An ejector rod pushes this carrier forward 10 mm, and eight blades fixed to it strip an O-ring off a gripper's fingers, with up to 1,070 N in all acting at a radius of about 9 mm. The blades sit 0.5 mm above the head's face, midway between eight jaws 45° apart whose noses close to radius 10.5 mm and 3.6 mm wide; each has an M4 screw at radius 32.5 mm and two 2 mm dowels 6 mm to either side of it. Below the face the head offers radial pockets 4.6 mm wide and 7 mm deep, widening to 9 mm and 12 mm deep from about radius 28 to 42.1 mm; the rod, which is free to turn, ends 4.5 mm below the face, with flats 8 mm across on a 9 mm neck and an M5 thread. We need 150 a year.

Eight arms have to pass between closed jaws, so I make them 4 mm wide and 7 mm thick and mill the whole star from a slice of C45 bar, nickel-plated.

Each blade brings 1,070 / 8 = 134 N. At worst it bears only at its outer end, with a lever of 17.5 mm back to the inner dowel hole. There the arm has only 1 mm beside the hole, and bending reaches about 120 MPa, which C45 carries easily.

At the ends the arms widen to pads of 8.8 mm, 12 mm deep, for the M4 threads. The depth also guides: after the 10 mm stroke the pads are still 1.5 mm inside their pockets. The dowel holes are blind, 5 mm deep, so the pins stop on a floor.

Underneath, a slot 8.05 mm wide and 2 mm deep takes the rod's flats, so that the rod can't turn in the star as its screw is tightened; a countersunk M5 screw holds from the front. The rod itself is free to turn, so it is the pads in their pockets that keep the arms in line.

CAD program (CadQuery, mm):

```python
"""Star. z = 0 is its front face, where the blades sit, 0.5 above the head's face; +z points forward.

The x axis runs along an arm, so JAW_ANGLES are here the angles of the arms, midway between the jaws.
"""

import math
import cadquery as cq

JAWS = 8
JAW_PITCH = 360 / JAWS
JAW_ANGLES = [k * JAW_PITCH for k in range(JAWS)]
PIN_PILOT, PIN_UNREAMED = 0.1, 0.5  # a pin's blind seat is drilled so much smaller, and reamed to so near its floor; the pin's tapered end takes the rest
EDGE = 0.3
ROD_FLATS = 8
FINGER_M = 4
STAR_R = 42
ARM_W, ARM_T, PAD_W, PAD_T, PAD_IN, STAR_FILLET, STAR_RECESS_R = 4, 7, 8.8, 12, 33, 2.1, 29
STAR_SEAT = 2
STAR_SINK_D = 11.2
STAR_SINK = 0.2
STAR_HOLE = 5.5
STAR_KEY_W, STAR_KEY_L = ROD_FLATS + 0.05, 14.5  # a slot that holds the rod by its flats
BLADE_SCREW_R = 32.5
DOWEL_D = 2
DOWEL_SEAT = 5
DOWEL_OFF = 6
DOWEL_RADII = (BLADE_SCREW_R - DOWEL_OFF, BLADE_SCREW_R + DOWEL_OFF)


def polar(r, angle):
    return r * math.cos(math.radians(angle)), r * math.sin(math.radians(angle))


def pin_seat(d, depth):
    """A reamed blind hole that goes down from z = 0, with a flat floor for its pin to stop on."""
    pilot, reamed = round(d - PIN_PILOT, 1), depth - PIN_UNREAMED
    contour = [(0, 0), (d + 2 * EDGE, 0), (d, -EDGE), (d, -reamed), (pilot, -reamed), (pilot, -depth), (0, -depth)]
    return (
        cq.Workplane("XZ")
        .polyline([(across / 2, z) for across, z in contour])
        .close()
        .revolve(360, (0, 0), (0, 1))
    )


def star_blank():
    pad_mid = (PAD_IN + STAR_R - PAD_W / 2) / 2
    pads = (
        cq.Workplane("XY")
        .pushPoints([(-pad_mid, 0), (pad_mid, 0)])
        .slot2D(STAR_R + PAD_W / 2 - PAD_IN, PAD_W)
        .extrude(-PAD_T)
    )
    # Two opposite arms with their pads
    bar = cq.Workplane("XY").rect(2 * PAD_IN, ARM_W).extrude(-PAD_T).union(pads)
    blank = bar
    for angle in JAW_ANGLES[1 : JAWS // 2]:
        blank = blank.union(bar.rotate((0, 0, 0), (0, 0, 1), angle))
    return (
        blank.edges("|Z")
        .filter(lambda e: math.hypot(e.Center().x, e.Center().y) < PAD_IN - 1)
        .fillet(STAR_FILLET)
    )


# The pads reach deeper than the arms, and guide the star over its whole stroke
recess = cq.Workplane("XY", origin=(0, 0, -PAD_T)).circle(STAR_RECESS_R).extrude(PAD_T - ARM_T)
star = star_blank().cut(recess)

key_plane = cq.Workplane("XY", origin=(0, 0, -ARM_T))
star = star.cut(key_plane.slot2D(STAR_KEY_L, STAR_KEY_W).extrude(STAR_SEAT))
star = star.cut(key_plane.slot2D(STAR_KEY_L + 2 * EDGE, STAR_KEY_W + 2 * EDGE).extrude(2 * EDGE, taper=45))

star = (
    star.pushPoints([(0, 0)])
    .cskHole(STAR_HOLE, STAR_SINK_D + 2 * STAR_SINK, 90)
    .pushPoints([polar(BLADE_SCREW_R, a) for a in JAW_ANGLES])
    .hole(FINGER_M)
)

seat = pin_seat(DOWEL_D, DOWEL_SEAT).val()
result = star.pushPoints([polar(r, a) for r in DOWEL_RADII for a in JAW_ANGLES]).eachpoint(
    lambda loc: seat.moved(loc), useLocalCoordinates=True, combine="cut"
)
```
